The front wheels of a mower have an open hub on the outside, through which the wheel is secured on its axle. This piece closes it afterwards and keeps grass and sand from the bearing. Each mower has two such wheels, so 8,000 are needed a year.

Interfaces, from the wheel's mid-plane on its axis, z outward, mm:
- A recess of 53.9 diameter reaches from the wheel's face at z 17 down to z 15.6.
- A hole of 49 goes on to z 13.6, and widens behind that to 57.
- The axle ends at z 11.

It must go on by hand or with a small press, at no more than 200 N, and stay on when the wheel strikes a kerb. It may stand out to z 20. Sun, rain and wet grass.

Snapping in suits a piece that is fitted last and has no room for screws. I mould it in ASA for the sun, as a slightly domed disc about 1.9 mm thick, which stands 1.2 mm out of the wheel's face and clears the axle's end by 5 mm.

Its edge lies in the recess. A skirt of 48.9 mm fills the hole, and three barbs hook 0.4 mm behind it. A full bead would have to squeeze the whole ring smaller; with three barbs the skirt only bends inward at those places and bulges between them. I estimate a push of 150 N, still to be tested.

Each barb is an arc of 14 mm radius, tighter than the skirt, so it fades into the skirt at both ends and enters gently. Its lower side is sloped as a lead-in, while the upper one is flat to hold. The barbs are undercuts, which two slides in the mould release.

The part in OpenSCAD (millimetres):

```openscad
// Caster cap.

$fn = 192;

CASTER_HALF = 17;
CASTER_CAP = 27;
// the cap's catches: number, and radius and arc of each, which runs out in the skirt
CASTER_BARBS = 3;
CASTER_BARB_R = 14;
CASTER_BARB_ARC = 50;

seat = CASTER_HALF - 1.4;
r = CASTER_CAP - 2.55;
ledge = seat - 2;

function xy(p) = [p[0], p[1]];
function unit(v) = v / norm(v);

// The arc of radius r that rounds the corner at tip, between directions u and v.
function arc(tip, u, v, r, steps = 12) =
    let (half = acos(min(u * v, 1)) / 2,
         centre = tip + unit(v - u) * r / cos(half),
         first = tip - u * r * tan(half) - centre,
         start = atan2(first[1], first[0]),
         turn = sign(cross(u, v)) * 2 * half)
    [for (i = [0 : steps]) centre + r * [cos(start + turn * i / steps), sin(start + turn * i / steps)]];

// The plan, of points [x, y] or [x, y, radius], with its corners rounded.
function outline(plan) =
    let (n = len(plan))
    [for (k = [0 : n - 1])
        let (tip = xy(plan[k]),
             u = unit(tip - xy(plan[(k + n - 1) % n])),
             v = unit(xy(plan[(k + 1) % n]) - tip))
        each len(plan[k]) == 3 ? arc(tip, u, v, plan[k][2]) : [tip]];

module round_about(count, start = 0) {
    for (k = [0 : count - 1])
        rotate(start + 360 * k / count) children();
}

// A bead that catches under the ledge.
module barb() {
    translate([r - CASTER_BARB_R, 0, 0])
        rotate(-CASTER_BARB_ARC / 2)
            rotate_extrude(angle = CASTER_BARB_ARC)
                polygon([
                    [CASTER_BARB_R + 0.45, ledge - 0.05],
                    [CASTER_BARB_R + 0.45, ledge - 0.5],
                    [CASTER_BARB_R - 0.1, ledge - 2],
                    [CASTER_BARB_R - 0.5, ledge - 2],
                    [CASTER_BARB_R - 0.5, ledge - 0.05]
                ]);
}

module cap() {
    rotate_extrude()
        polygon(outline([
            [0, CASTER_HALF + 1.2],
            [14, CASTER_HALF + 1.1, 100],
            [CASTER_CAP - 0.7, CASTER_HALF, 0.6],
            [CASTER_CAP - 0.65, seat],
            [r, seat],
            [r, ledge - 1],
            [r - 0.3, ledge - 2],
            [r - 1.1, ledge - 2],
            [CASTER_CAP - 3.8, seat - 0.2],
            [14, CASTER_HALF - 0.8, 100],
            [0, CASTER_HALF - 0.7]
        ]));
    round_about(CASTER_BARBS, 90) barb();
}

cap();
```
